A robot arm for spot welding has three large servo motors. Each carries a brake and a position encoder on its rear face, and these need a cover.

Measured from the motor's rear face, on the shaft's axis:
- The rear face is an octagon, 232 mm across flats.
- The brake is 170 mm in diameter and 36 mm high.
- The encoder is 90 mm in diameter and ends in a flat face at 72 mm. That face has three M4 threads, 12 mm deep, equally spaced on a 76 mm circle.
- The cover must stay inside the 240 mm square outline of the motor's flange.

It must keep weld spatter and knocks off brake and encoder, must not feed a flame, and must come off with a hand tool. It need not be watertight. The ambient is 5 to 40 °C. We need 2,400 a year.

Spatter rules out a plastic that burns on, and 2,400 a year justifies a mould, so the cap is injection-moulded in flame-retardant ABS, coloured red in the resin.

It is a ten-sided cup, about 233 mm over its rounded corners, which stands on the motor's rear face and stays within the 240 mm outline. The inside is 72 mm deep, so the crown rests on the encoder's face while the rim meets the motor. The screws therefore clamp solid material and do not bend the crown.

The wall is 3 mm nearly everywhere, so it cools evenly. The sides taper about 2 degrees inside and out to leave the mould. A 12 mm bevel runs round the crown; its edges are rounded 4.5 mm outside and 1.5 mm inside, which keeps the wall even there too.

Three 4.5 mm holes on the 76 mm circle take M4 screws. With 10 mm screws, 7 mm enters the thread. The plain rim has no seal, as none is asked for.

CAD program (CadQuery, mm):

```python
"""Main encoder cap."""

import math
import cadquery as cq

DRAFT = 1
CLEARANCE = {3: 3.4, 4: 4.5, 5: 5.5, 6: 6.6, 8: 9, 10: 11, 12: 13.5, 16: 17.5, 20: 24}


def polar(r, angle):
    return r * math.cos(math.radians(angle)), r * math.sin(math.radians(angle))


def ring(count, d, first=0):
    return [polar(d / 2, first + 360 * k / count) for k in range(count)]


def lean(height):
    """What the draft takes off over that height."""
    return height * math.tan(math.radians(DRAFT))


MAIN_MOTOR = dict(flats=232, cap=75, cap_bolts=ring(3, 76, 90))
CAP_WALL, CAP_SIDES, CAP_DRAFT, CAP_EDGE, CAP_ROUND = 3, 10, 2, 12, 4.5


def outline(radius, z):
    """A ten-sided wire at height z, its corners rounded by a tenth of the radius."""
    half = 180 / CAP_SIDES
    rounding = 0.1 * radius
    centre = radius - rounding / math.cos(math.radians(half))
    wire = cq.Workplane("XY", origin=(0, 0, z))
    for k in range(CAP_SIDES):
        angle = half + 360 * k / CAP_SIDES
        x, y = polar(centre, angle)
        start, middle, end = [
            (x + dx, y + dy)
            for dx, dy in (polar(rounding, angle + turn) for turn in (-half, 0, half))
        ]
        wire = wire.lineTo(*start) if k else wire.moveTo(*start)
        wire = wire.threePointArc(middle, end)
    return wire.close().val()


def cap_body(motor, inset=0):
    """A ten-sided cap with a bevelled crown, or the room inside it."""
    r, top = motor["flats"] / 2 + 1 - inset, motor["cap"] - inset
    shoulder = motor["cap"] - CAP_EDGE - 0.4 * inset
    waist = r - CAP_DRAFT * lean(shoulder)
    rows = [(r, 0), (waist, shoulder), (waist - top + shoulder, top)]
    body = cq.Solid.makeLoft([outline(radius, z) for radius, z in rows], True)
    return (
        cq.Workplane(obj=body)
        .edges()
        .filter(lambda e: any(abs(e.Center().z - z) < 0.1 for z in (shoulder, top)))
        .fillet(CAP_ROUND - inset)
    )


motor = MAIN_MOTOR

bolt_holes = (
    cq.Workplane("XY")
    .pushPoints(motor["cap_bolts"])
    .circle(CLEARANCE[4] / 2)
    .extrude(motor["cap"])
)

result = cap_body(motor).cut(cap_body(motor, CAP_WALL)).cut(bolt_holes)
```
